Inside a breaker's plastic handle, a yoke takes the hand's force and anchors the two springs that snap the contacts over.

Points are (toward the supply end, out from the panel), in mm from its pivot.

- Pivot: 5 mm studs on two side plates. The plates are 28.6 mm apart, the studs' ends 25.2 mm. The yoke is fitted from the front, after the studs.
- Springs: 9 mm in diameter, 7.7 mm to each side of the middle, hooked on at (8.2, 18.7) with 1.8 mm wire. They pull toward the panel with up to 186 N each, an estimate.
- A 4 mm cross pin at (18.5, −3.5) stops the handle and resets the mechanism.
- The handle's socket is 28.4 mm wide and 9.1 mm long, centred 4.7 mm along, from 8 to 18.7 mm out.
- The hand pushes with 150 N, 45 mm out.
- The cover lies 0.25 mm over the handle's round shroud and keeps the handle from lifting further.
- Swing 30°, 8,000 operations, 50,000 a year.

The springs need a bar across the middle and the studs need a leg at each side, which makes a U of 1.5 mm sheet. Its legs stand 25.2 mm apart inside, clear of the springs, with 0.2 mm to each side plate.

The bridge decides the material. Each spring pulls 5.65 mm inside the leg's middle: 186 × 5.65 = 1,051 N mm. Beside the hook's slot 5.5 × 1.5 mm of sheet is left, or 2.06 mm³: about 510 MPa if the corners give no help. Mild steel would sag, so the yoke is of C45, stamped and folded soft, then hardened to 44 HRC.

The hand asks less. The legs are 9 mm wide, and 39 mm below the handle's tip they see 150 × 39 / 40.5 = 144 MPa.

Each hook passes through a slot and holds a bar 2 mm wide at the bridge's edge. The pivots are slots 5.16 mm wide, open toward the panel. The yoke drops over the studs, and the springs pull it onto them. A hard push toward the supply end, with the cross pin on its stop, beats them: the stop lifts the pin with 150 × 45 / 18.5 = 365 N for the hand and 372 × 8 / 18.5 = 161 N for the springs, 526 N against their pull of 372 N at most. The yoke then rises 0.25 mm, until the cover holds the handle and the handle holds the yoke, so it mustn't be pushed hard with the cover off. Both legs reach out to an eye for the cross pin.

The part in build123d (millimetres):

```python
"""Yoke."""

from build123d import *

WIDTH = 107
HEIGHT = 180
SIDES = (-1, 1)
HALF = WIDTH / 2
FACE = 79
YOKE, ANCHOR, RESET_PIN = (102.3, 59), (110.5, 77.7), (120.8, 55.5)
STEEL_T = 1.5
YOKE_R = 2.3
PIN_D = 4
STUD_D = 5
HOOK_GROOVE = (3.4, 2)
YOKE_X = 12.6
SPRING_X = 7.7
BRIDGE_W, HOOK_BAR, HOOK_SLOT = 9, 2, 3.5
BRIDGE_Y = ANCHOR[0] + (HOOK_BAR - BRIDGE_W) / 2
CUT, KEEP = Mode.SUBTRACT, Mode.INTERSECT


def outline(*corners):
    """A face from its corners; a third number rounds that corner."""
    with BuildSketch() as sketch:
        Polygon(*[c[:2] for c in corners], align=None)
        for x, y, r in [c for c in corners if len(c) == 3 and c[2]]:
            fillet(sketch.vertices().sort_by_distance((x, y, 0))[0], r)
    return sketch.face()


def rect(x0, x1, y0, y1, r=0):
    (x0, x1), (y0, y1) = sorted((x0, x1)), sorted((y0, y1))
    return outline((x0, y0, r), (x1, y0, r), (x1, y1, r), (x0, y1, r))


def tile(x, y, w, h, r=0):
    return rect(x - w / 2, x + w / 2, y - h / 2, y + h / 2, r)


def straight(faces, a, b, mode=Mode.ADD, plane=Plane.XY):
    """Extrudes faces of a plane from a to b along its normal."""
    return extrude([plane.offset(a).location * face for face in faces], amount=b - a, dir=plane.z_dir, mode=mode)


def bent(points, t, r):
    """The section of sheet that is bent along a centre line."""
    with BuildSketch() as section:
        with BuildLine():
            FilletPolyline(*points, radius=r + t / 2)
        trace(line_width=t)
    return section.faces()


def about(part, x=0, y=0, z=0):
    """Puts a piece's origin on its pivot or seat."""
    return Part([solid.transform_shape(Matrix(Pos(-x, -y, -z).wrapped.Transformation())) for solid in part.solids()])


(y, z), x, top = YOKE, YOKE_X + STEEL_T / 2, ANCHOR[1] - STEEL_T / 2
low, high, r = BRIDGE_Y - BRIDGE_W / 2, BRIDGE_Y + BRIDGE_W / 2, STUD_D / 2 + 0.08
with BuildPart() as yoke:
    straight(bent([(-x, 40), (-x, top), (x, top), (x, 40)], STEEL_T, YOKE_R), -HEIGHT, 0, plane=Plane.XZ)
    with BuildSketch(Plane.YZ):
        add(outline((y - 6, z - 4, 1), (110, z - 4, 4), (RESET_PIN[0] - 1, RESET_PIN[1] - 2.8), (RESET_PIN[0] + 1.8, RESET_PIN[1] + 3),
                    (high, z + 6, 2), (high, FACE), (low, FACE), (low, z + 6.5, 1), (y - 6, z + 4.5, 3)))
        with Locations(RESET_PIN):
            Circle(PIN_D / 2 + 1.7)
            Circle(PIN_D / 2, mode=CUT)
        with Locations((y, z - 5)):
            SlotCenterToCenter(10, 2 * r, rotation=90, mode=CUT)  # rocks on the stud
    extrude(amount=HALF, both=True, mode=KEEP)
    slots = [tile(s * SPRING_X, ANCHOR[0] - (HOOK_BAR + HOOK_SLOT) / 2, HOOK_GROOVE[1], HOOK_SLOT, 0.8) for s in SIDES]
    straight(slots, top - STEEL_T, FACE, CUT)  # for the springs' hooks, whose bars are coined round

result = about(yoke.part, 0, *YOKE)
```
